This gear passes a small servo's torque to a pinion shaft in a robot's arm and gears it down by 1.5. There are three in each robot, 900 a year.

It sits on a 12 mm shaft with a key of 4 by 4 by 10 mm. The datum is the shoulder that it is clamped against; the shaft ends 11.5 mm from there. In one of the three places that shoulder is the inner ring of a 15 by 35 mm ball bearing, whose land ends at 21 mm across, and the standing outer ring is level with it. The driving gear has 26 teeth of module 1 at 20°, 32.5 mm away, and its teeth reach from 0.5 mm behind the datum to 11.5 mm in front of it. The housing leaves a 44 mm circle. Peak torque is 4.8 Nm, reversing, in grease.

A ratio of 1.5 from 26 teeth gives 39, with a tip circle of 41 mm in the 44 mm room. The gear is 12 mm long, 0.5 mm more than the shaft, so a screw and washer clamp it and not the shaft's end.

A boss 20 mm across and 1 mm high touches only the bearing's inner ring and keeps the teeth off the standing outer ring. The same boss is on the other face, so the gear can't be fitted the wrong way round. It leaves 2.2 mm over the keyway. The teeth between the bosses are 10 mm wide.

Tooth force is 4.8 / 0.0195 = 246 N. Case-hardened 16MnCr5 resists the wear of constant reversing. Teeth are hobbed 0.06 mm thin, so the mesh stays free after hardening; then the bore is ground.

The part in build123d (millimetres):

```python
"""Spur wheel."""

from math import acos, cos, degrees, pi, radians, sin, tan
from typing import NamedTuple
from build123d import *

X = Vector(1, 0, 0)
Y = Vector(0, 1, 0)
STOCK = 3
LEAD_IN = 0.5
PITCH = {3: 0.5, 4: 0.7, 5: 0.8, 6: 1, 8: 1.25, 10: 1.5, 12: 1.75}


def spaced(count, first=0):
    return [first + 360 * k / count for k in range(count)]


def polar(r, angle):
    return r * cos(radians(angle)), r * sin(radians(angle))


def plane(at, way):
    """The plane through a point whose z looks along a way."""
    return Plane(Vector(at), x_dir=Y if abs(way.X) > 0.99 else X - way * way.X, z_dir=way)


def place(at, way, turn=0):
    return Location(plane(at, way)) * Rot(0, 0, turn)


def plan_view(z):
    return Plane.XY.offset(z)


class Via(NamedTuple):
    """A point that an arc passes between two corners of an outline."""
    u: float
    v: float


def outline(*corners, inset=0):
    """A sketch through corners (u, v), or (u, v, radius) where they are rounded."""
    ends, edges = [k for k, c in enumerate(corners) if not isinstance(c, Via)], []
    for a, b in zip(ends, ends[1:] + ends[:1]):
        start, between, end = corners[a][:2], corners[(a + 1) % len(corners)], corners[b][:2]
        edges.append(Edge.make_three_point_arc(start, tuple(between), end) if isinstance(between, Via) else Edge.make_line(start, end))
    with BuildSketch() as sketch:
        add(Face(Wire(edges)))
        for corner in corners:
            if len(corner) == 3:
                fillet(sketch.vertices().sort_by_distance((*corner[:2], 0))[0], corner[2])
        if inset:
            offset(amount=-inset, kind=Kind.INTERSECTION)
    face = sketch.face()
    return face if face.normal_at().Z > 0 else -face


def disc(r, u=0, v=0):
    return Face(Wire.make_circle(r, Plane((u, v, 0))))


def bow(r, width, start, end):
    """A round-ended slot along an arc about the origin."""
    cap = lambda angle, side: Via(*(a + b for a, b in zip(polar(r, angle), polar(width / 2, angle + 90 * side))))
    inner, outer, middle = r - width / 2, r + width / 2, (start + end) / 2
    return outline(polar(outer, start), Via(*polar(outer, middle)), polar(outer, end), cap(end, 1), polar(inner, end), Via(*polar(inner, middle)), polar(inner, start), cap(start, -1))


def prism(view, sketch, length):
    """A sketch extruded along its view's normal."""
    with BuildPart() as part:
        extrude(view * sketch, amount=length, dir=view.z_dir)
    return part.part


def turned(*corners):
    """A half section (r, z) revolved about z."""
    with BuildPart() as part:
        revolve(Plane.XZ * outline(*corners), axis=Axis.Z)
    return part.part


def block(x0, x1, y0, y1, z0, z1):
    return Solid.make_box(x1 - x0, y1 - y0, z1 - z0, Plane((x0, y0, z0)))


class Faced(NamedTuple):
    """A flat at a view's plane: all within the sketch and above the plane comes off."""
    view: Plane
    sketch: Face
    height: float = 2 * STOCK

    def tools(self):
        return [prism(self.view, self.sketch, self.height)]


class Pocket(NamedTuple):
    """A pocket from a view's plane down."""
    view: Plane
    sketch: Face
    depth: float

    def tools(self):
        return [prism(self.view, self.sketch, -self.depth)]


class Channel(NamedTuple):
    """A channel along an arc about a view's origin, from its plane down; without angles it is a whole ring."""
    view: Plane
    r: float
    width: float
    depth: float
    angles: tuple = ()

    @property
    def sketch(self):
        return bow(self.r, self.width, *self.angles) if self.angles else (disc(self.r + self.width / 2) - disc(self.r - self.width / 2)).face()

    def tools(self):
        return [prism(self.view, self.sketch, -self.depth)]


class Bored(NamedTuple):
    """Flat-bottomed bores. opened: what is open before; a seat has a lead-in and a finish pass."""
    at: list
    way: Vector
    d: float
    depth: float
    opened: float = 0
    seat: bool = False
    lead_in: bool = True

    def tools(self):
        r = self.d / 2
        mouth = [(r, -LEAD_IN), (r + LEAD_IN, 0)] if self.seat and self.lead_in else [(r, 0)]
        return [place(p, self.way) * turned((0, -self.depth), (r, -self.depth), *mouth, (0, 0)) for p in self.at]


class Drilled(NamedTuple):
    """Drilled holes; depth is to the end of the full diameter, and point is the drill's angle."""
    at: list
    way: Vector
    d: float
    depth: float
    reamed: bool = False
    point: int = 140

    def tools(self):
        r = self.d / 2
        tool = turned((0, -self.depth - r / tan(radians(self.point / 2))), (r, -self.depth), (r, 0), (0, 0))
        return [place(p, self.way) * tool for p in self.at]


class Tapped(NamedTuple):
    """Tapped holes; depth is the thread's, and the drill goes two pitches further."""
    at: list
    way: Vector
    d: float
    depth: float
    fine: float = 0

    @property
    def pitch(self):
        return self.fine or PITCH[self.d]

    @property
    def drill(self):
        return Drilled(self.at, self.way, round((self.d - self.pitch) * 20) / 20, self.depth + 2 * self.pitch)

    def tools(self):
        r, core, deep = self.d / 2, self.drill.d / 2, self.drill.depth
        tool = turned((0, -deep - core * tan(radians(20))), (core, -deep), (core, -self.depth), (r, -self.depth), (r, 0), (0, 0))
        return [place(p, self.way) * tool for p in self.at]

    def threads(self):
        return [{"male": False, "d": self.d, "pitch": self.pitch, "from": p, "to": Vector(p) - self.way * self.depth} for p in self.at]


def machine(cuts):
    """Takes a table of features off the part that is being built."""
    for kinds in ((Faced,), (Pocket,), (Channel,), (Bored,), (Drilled,), (Tapped,)):
        tools = [tool for cut in cuts.values() if type(cut) in kinds for tool in cut.tools()]
        if tools:
            add(tools, mode=Mode.SUBTRACT)


class Gear(NamedTuple):
    module: float
    teeth: int

    @property
    def r(self):
        return self.module * self.teeth / 2


SMALL_KEY = (4, 4, 10)
KEY_DEPTH = {4: 2.5, 5: 3, 6: 3.5, 8: 4}
WHEEL = Gear(1, 39)
BACKLASH = 0.06
PRESSURE_ANGLE = 20
WHEEL_BORE, WHEEL_L, WHEEL_BOSS, WHEEL_BOSS_H = 12, 12, 20, 1


def hub_keyway(d, key):
    """How far a hub's keyway reaches from the axis."""
    return d / 2 + key[1] - KEY_DEPTH[key[0]] + 0.3


def involute(base, radius):
    """How far an involute has turned at a radius, in radians."""
    pressure = acos(min(1, base / radius))
    return tan(pressure) - pressure


def gear_outline(gear, backlash):
    """A tooth stands on +x."""
    m, r = gear.module, gear.r
    base, tip, root = r * cos(radians(PRESSURE_ANGLE)), r + m, r - 1.25 * m
    half = lambda radius: degrees((pi * m / 2 - backlash) / (2 * r) + involute(base, r) - involute(base, radius))
    low = max(base, r - 0.9 * m)
    foot = half(low) + degrees(0.16 * m / root)
    corners = []
    for a in spaced(gear.teeth):
        corners += [polar(root, a - foot), polar(low, a - half(low)), Via(*polar(r, a - half(r))), polar(tip, a - half(tip)), polar(tip, a + half(tip)), Via(*polar(r, a + half(r))), polar(low, a + half(low)), polar(root, a + foot)]
    return outline(*corners)


def spur_gear(gear, section, face, bore=0, key=None, cuts=None, backlash=BACKLASH):
    """A turned blank with teeth between two heights, and a keyway or screw holes."""
    with BuildPart() as part:
        revolve(Plane.XZ * outline(*section), axis=Axis.Z)
        with BuildPart(mode=Mode.SUBTRACT):
            extrude(plan_view(face[0]) * disc(gear.r + 2 * gear.module), amount=face[1] - face[0])
            extrude(plan_view(face[0]) * gear_outline(gear, backlash), amount=face[1] - face[0], mode=Mode.SUBTRACT)
        if key:
            add(block(0, hub_keyway(bore, key), -key[0] / 2, key[0] / 2, -1, 100), mode=Mode.SUBTRACT)
        machine(cuts or {})
    return part.part


def wheel_blank(bore, boss):
    tip, low, high = WHEEL.r + WHEEL.module, WHEEL_BOSS_H, WHEEL_L - WHEEL_BOSS_H
    return [(bore / 2, 0), (boss / 2, 0), (boss / 2, low), (tip, low), (tip, high), (boss / 2, high), (boss / 2, WHEEL_L), (bore / 2, WHEEL_L)], (low, high)


SPUR_WHEEL_BLANK = wheel_blank(WHEEL_BORE, WHEEL_BOSS)

result = spur_gear(WHEEL, *SPUR_WHEEL_BLANK, WHEEL_BORE, SMALL_KEY)
```
